Joins a balancing cylinder's piston rod to a fork on a robot's link arm. 400 are needed each year.

From the pin's axis toward the rod: the pin is 50 mm and turns in a bronze bush, 58 outside and 64 long. The fork's gap is 92 mm wide there, and there is 80 mm of room round the pin. The rod is 40 mm thick. Its shoulder stands at 92, and an M30 × 2 stud runs on from it for 34 mm. The joint is tightened against that shoulder to a preload of 70 kN. A rubber bellows with a cuff for 52 mm, 12 long, is clipped on next to the shoulder.

Working load is a pull that varies up to 54 kN at every stroke of the arm. The place is dusty and oily.

The pull changes at every stroke, so the thread must stay preloaded: the eye's end face bears on the rod's shoulder with 70 kN, above the 54 kN of pull.

I turn the eye from C45 bar, mill two flats 64 apart, bore it for the bush and tap it from the end. The head is 94 across, well inside the room. Beside the 58 bore about 1,800 mm² is left, so the mean stress is 30 MPa. The metal is 18 mm thick in the middle and thins to about 5 at the flats, where the round head is cut away.

The neck is 52 mm, which carries the bellows' cuff and leaves 11 mm round the M30 thread. The thread is 40 deep for a 34 mm stud, so the shoulder always meets first. About 9 mm of metal remains between the drill's tip and the bush. A 20 mm radius leads from neck to head.

The model, in OpenSCAD:

```openscad
// Rod eye. The pin's axis is y, through the origin; the rod comes from below, and its shoulder stands at z = -92.

$fn = 128;
eps = 0.01;

LEAD = 1;
FACE_MILL = 50;  // the face mill leaves its radius in the corners of pads
PITCH = 2;

ROD_THREAD = 30;
EYE_W = 64;
BUSH_D = 58;
EYE_NECK = 52;
EYE_D = 94;
EYE_TOP = 47;
ROD_EYE_L = 92;

function unit(v) = v / norm(v);

// The arc of radius r that rounds the corner p between its neighbours a and b.
function fillet(a, p, b, r) =
    let (
        u = unit(a - p),
        v = unit(b - p),
        half = acos(u * v) / 2,
        centre = p + unit(u + v) * r / sin(half),
        start = p + u * r / tan(half) - centre,
        from = atan2(start[1], start[0]),
        sweep = sign(cross(v, u)) * (180 - 2 * half),
        steps = ceil($fn * abs(sweep) / 360)
    )
    [for (i = [0:steps]) centre + r * [cos(from + sweep * i / steps), sin(from + sweep * i / steps)]];

// The turned blank, about z.
module rod_eye_blank() {
    chamfer = [EYE_NECK / 2, 1 - ROD_EYE_L];
    neck = [EYE_NECK / 2, -58];
    shoulder = [EYE_D / 2, -22];
    crown = [EYE_D / 2, EYE_TOP];
    top = [0, EYE_TOP];

    rotate_extrude()
        polygon(concat(
            [[0, -ROD_EYE_L], [EYE_NECK / 2 - 1, -ROD_EYE_L], chamfer],
            fillet(chamfer, neck, shoulder, 20),
            fillet(neck, shoulder, crown, 40),
            fillet(shoulder, crown, top, 46),
            [top]
        ));
}

// What the face mill takes from one side of the eye, from z0 to z1.
module flat(side, z0, z1, width = 130, depth = 27) {
    translate([0, side * EYE_W / 2, (z0 + z1) / 2])
        rotate([-90 * side, 0, 0])
            linear_extrude(depth)
                offset(r = FACE_MILL / 2)
                    square([width - FACE_MILL, z1 - z0 - FACE_MILL], center = true);
}

// A bore down from z = 0, with a lead at its mouth.
module bore(d, depth) {
    rotate_extrude()
        polygon([
            [0, -depth], [d / 2, -depth], [d / 2, -LEAD],
            [d / 2 + LEAD, 0], [d / 2 + LEAD, eps], [0, eps]
        ]);
}

// A thread down from z = 0, with the pilot hole that goes ahead of its tap.
module tap(d, depth, pitch) {
    core = d - pitch;
    deep = depth + 3 * pitch;
    rotate_extrude()
        polygon([
            [0, -deep - 0.3 * core], [core / 2, -deep], [core / 2, -depth],
            [d / 2, -depth], [d / 2, eps], [0, eps]
        ]);
}

difference() {
    rod_eye_blank();

    // outer and inner flat
    for (side = [1, -1])
        flat(side, -70, 60);

    // bush seat
    translate([0, -EYE_W / 2, 0])
        rotate([90, 0, 0])
            bore(BUSH_D, EYE_W + 0.5);

    // rod thread
    translate([0, 0, -ROD_EYE_L])
        rotate([180, 0, 0])
            tap(ROD_THREAD, 40, PITCH);
}
```
